- Links an air cylinder's rod to the fixed pin about which it tilts, in the swing drive of a sprue picker.
- Datum: the pin's axis, and the cylinder's centre plane square to it.
- On the pin: two ball bearings 10 × 30 × 9, side by side, 9 mm to each side of the centre plane.
- Holding them there: an E-clip DIN 6799 8, 16 mm across and 1 mm thick, in the pin's groove right in front of them. It is pushed on from the side once the bearings, already in this part, are on the pin.
- Rod: M14 × 1.5, at right angles to the pin in the centre plane. Its tip stands 30 mm from the pin's axis and its thread starts 60 mm from it.
- Behind: the pin's 24 mm collar begins 12 mm from the centre plane, and a 14 mm shank runs on from it to the bearings.
- In front: a moving casting, which comes within 18 mm of the centre plane.
- Load: 880 N along the rod at 7 bar, either way.
- Yearly need: 400.

With 880 N the part is lightly loaded, and the bearings set its size. A 42 mm round head leaves 6 mm around the 30 mm bore: 880 N / (2 × 6 × 22 mm²) = 3.3 MPa. Aluminium 6061-T6 is ample, and a milled block suits a shape with two bores at right angles.

The block is 22 mm thick, 11 mm to each side of the centre plane, which clears the collar by 1 mm. The bearing bore comes from the front, 20 mm deep. It leaves a 2 mm lip at the back with a 25 mm opening, so the bearings seat against the lip and the 14 mm shank passes through. The bore is 0.02 mm under size for a press fit.

The pin's clip lies 9 to 10 mm from the centre plane, and the head's wall around the bore reaches 11 mm, so a plain head would bar the clip's way. A slot 18 mm wide and 2.5 mm deep in the front face, from the bore out through one side of the head, lets the 16 mm clip in. Its floor is 8.5 mm from the centre plane, 0.5 mm clear of the clip. The wall left there is 6 × 19.5 mm, and even with both sides so thin the stress is 880 N / (2 × 6 × 19.5 mm²) = 3.8 MPa.

A 24 mm wide neck runs 48 mm out from the pin's axis, blended into the head with 8 mm radii. Its M14 × 1.5 thread is 20.5 mm deep and takes 18 mm of the rod, so there is some thread left for setting the length.

The part in CadQuery (millimetres):

```python
"""Rod end. The pin's axis is z, and the brief's front is +z; the neck points to +y. FRONT below is -y, from the neck's end toward the pin."""

import cadquery as cq

UP = (0, 0, 1)
FRONT = (0, -1, 0)
LEAD = 0.5  # lead-in on seats and shaft ends
PRESS = 0.02  # a seat is so much under the bearing or dowel that is pressed into it
DRILL_POINT = 0.3  # of the diameter

PIN_BEARING = (10, 30, 9)  # 6200
ROD_END_R, ROD_END_W, ROD_END_L, ROD_END_T = 21, 24, 48, 22
CLIP_SLOT_W, CLIP_SLOT_DEEP = 18, 2.5  # the pin's E-clip is pushed on through it, from -x
THREAD_D, THREAD_PITCH, THREAD_DEEP = 14, 1.5, 20.5


def tapped(d, pitch, depth):
    """Threads are plain at their major diameter; a blind one is drilled three pitches deeper."""
    drill_d = d - pitch
    tip = depth + 3 * pitch
    return (
        cq.Workplane(cq.Plane((0, ROD_END_L, 0), FRONT, UP))
        .polyline([
            (0, 0),
            (0, d / 2),
            (depth, d / 2),
            (depth, drill_d / 2),
            (tip, drill_d / 2),
            (tip + DRILL_POINT * drill_d, 0),
        ])
        .close()
        .revolve(360, (0, 0, 0), (1, 0, 0))
    )


neck = cq.Workplane("XY").box(ROD_END_W, ROD_END_L, ROD_END_T, centered=(True, False, True))

end = (
    cq.Workplane("XY")
    .circle(ROD_END_R)
    .extrude(ROD_END_T / 2, both=True)
    .union(neck)
    .edges("|Z")
    .filter(lambda e: 1 < e.Center().y < ROD_END_R)
    .fillet(8)
)

end = (
    end.faces(">Z")
    .workplane(origin=(0, 0, 0))
    .hole(PIN_BEARING[1] - PRESS, ROD_END_T / 2 + PIN_BEARING[2])
    .faces(">Z")
    .workplane(origin=(0, 0, 0))
    .hole(25)
    .edges(cq.selectors.NearestToPointSelector((0, 0, ROD_END_T / 2)))
    .chamfer(LEAD)
    .cut(tapped(THREAD_D, THREAD_PITCH, THREAD_DEEP))
)

clip_slot = (
    cq.Workplane("XY", origin=(-(ROD_END_R + 1) / 2, 0, ROD_END_T / 2))
    .rect(ROD_END_R + 1, CLIP_SLOT_W)
    .extrude(-CLIP_SLOT_DEEP)
)

result = end.cut(clip_slot)
```
